Needed: the driven gear of a 2 to 1 spur stage in a robot's wrist, 1,500 a year. It sits on the shaft of a hypoid pinion and helps to clamp that shaft's bearings. Distances are along the shaft from the bearing's inner ring, which has a 15 mm bore and which the gear must press on.

- Shaft 10 mm, with a 3 mm key from 4 to 16 mm. Its M8 thread starts at 17 mm and ends at 28.5 mm; a nut 6.8 mm high and a 2.5 mm washer go on it.
- The driving gear has 20 teeth of module 1, from 9 to 18.5 mm, at 30 mm centre distance.
- A fixed ring with a 24 mm opening surrounds the shaft from 0 to 8 mm.
- The chamber beyond it is 44 mm across.
- Peak torque 8.7 N m, reversing, up to 1,800 rpm, in oil.
- Teeth cannot be ground after hardening here.

Two to one on 20 teeth makes 40, and (20 + 40)/2 = 30 mm fits the centre distance. The tips reach 42 mm, which leaves 1 mm to the chamber's wall.

The gear has to press on the bearing through the fixed ring, so it gets a hub of 20 mm, 2 mm clear of the opening. The hub's end face, 19 mm across inside its chamfer, reaches 2 mm past the bore of the bearing's inner ring. The hub is 9 mm long, and the toothed disc starts 1 mm beyond the ring. The teeth are 9 mm wide and end at 18 mm. That is past the start of the thread, so the nut clamps the gear before it runs out of thread.

Peak tooth force is 8.7/0.020 = 435 N, around 125 MPa of bending. That suits carburised 16MnCr5, turned and hobbed, with the fits ground. The flanks stay as hardened, so each tooth is cut 0.05 mm thin to leave room for distortion. The keyway is 1.4 mm deep and leaves 3.6 mm of hub above it.

The part in CadQuery (millimetres):

```python
"""J5 wheel."""

import math
import cadquery as cq

LEAD_IN = 0.5


def polar(radius, angle):
    return radius * math.cos(math.radians(angle)), radius * math.sin(math.radians(angle))


MODULE = 1
J5_TEETH = 40
BACKLASH = 0.05  # modules off each tooth
WHEEL_W = 9
WHEEL_BORE = 10
WHEEL_HUB = 20
SHORT_HUB = 9

PRESSURE = math.radians(20)


def half_gap(module, count, r, backlash=BACKLASH):
    """Half the angle between two involute flanks, at the radius r."""
    pitch = module * count / 2

    def involute(r):
        a = math.acos(min(pitch * math.cos(PRESSURE) / r, 1))
        return math.tan(a) - a

    return math.degrees((math.pi / 2 + backlash) / count + involute(r) - involute(pitch))


def teeth(module, count, span):
    """The gaps between involute teeth, the first tooth on +x."""
    pitch = module * count / 2
    base, root, tip = pitch * math.cos(PRESSURE), pitch - 1.25 * module, pitch + 1.2 * module
    foot = max(base, root + 0.3 * module)
    half_foot, half_pitch, half_tip = (half_gap(module, count, r) for r in (foot, pitch, tip))
    floor = half_foot - math.degrees(0.22 * module / root)
    knee = half_foot - math.degrees(0.02 * module / root)
    gap = (
        cq.Workplane("XY", origin=(0, 0, span[0]))
        .moveTo(*polar(root, -floor))
        .lineTo(*polar(root + 0.25 * module, -knee))
        .lineTo(*polar(foot, -half_foot))
        .threePointArc(polar(pitch, -half_pitch), polar(tip, -half_tip))
        .lineTo(*polar(tip, half_tip))
        .threePointArc(polar(pitch, half_pitch), polar(foot, half_foot))
        .lineTo(*polar(root + 0.25 * module, knee))
        .lineTo(*polar(root, floor))
        .close()
        .extrude(span[1] - span[0])
        .val()
    )
    return cq.Workplane("XY").polarArray(0, 180 / count, 360, count).eachpoint(lambda loc: gap.moved(loc))


WHEEL_KEY = (3, 1.4)

top = SHORT_HUB + WHEEL_W
hub_r = WHEEL_HUB / 2
tip_r = MODULE * (J5_TEETH + 2) / 2
bore_r = WHEEL_BORE / 2

gear = (
    cq.Workplane("XZ")
    .polyline([
        (hub_r - LEAD_IN, 0),
        (hub_r, LEAD_IN),
        (hub_r, SHORT_HUB),
        (tip_r - LEAD_IN, SHORT_HUB),
        (tip_r, SHORT_HUB + LEAD_IN),
        (tip_r, top - LEAD_IN),
        (tip_r - LEAD_IN, top),
        (bore_r + LEAD_IN, top),
        (bore_r, top - LEAD_IN),
        (bore_r, LEAD_IN),
        (bore_r + LEAD_IN, 0),
    ])
    .close()
    .revolve(360, (0, 0), (0, 1))
)

# DIN 6885
key_width, key_depth = WHEEL_KEY
keyway = cq.Workplane("XY").box(bore_r + key_depth, key_width, top, centered=(False, True, False))

result = gear.cut(keyway).cut(teeth(MODULE, J5_TEETH, (SHORT_HUB, top)))
```
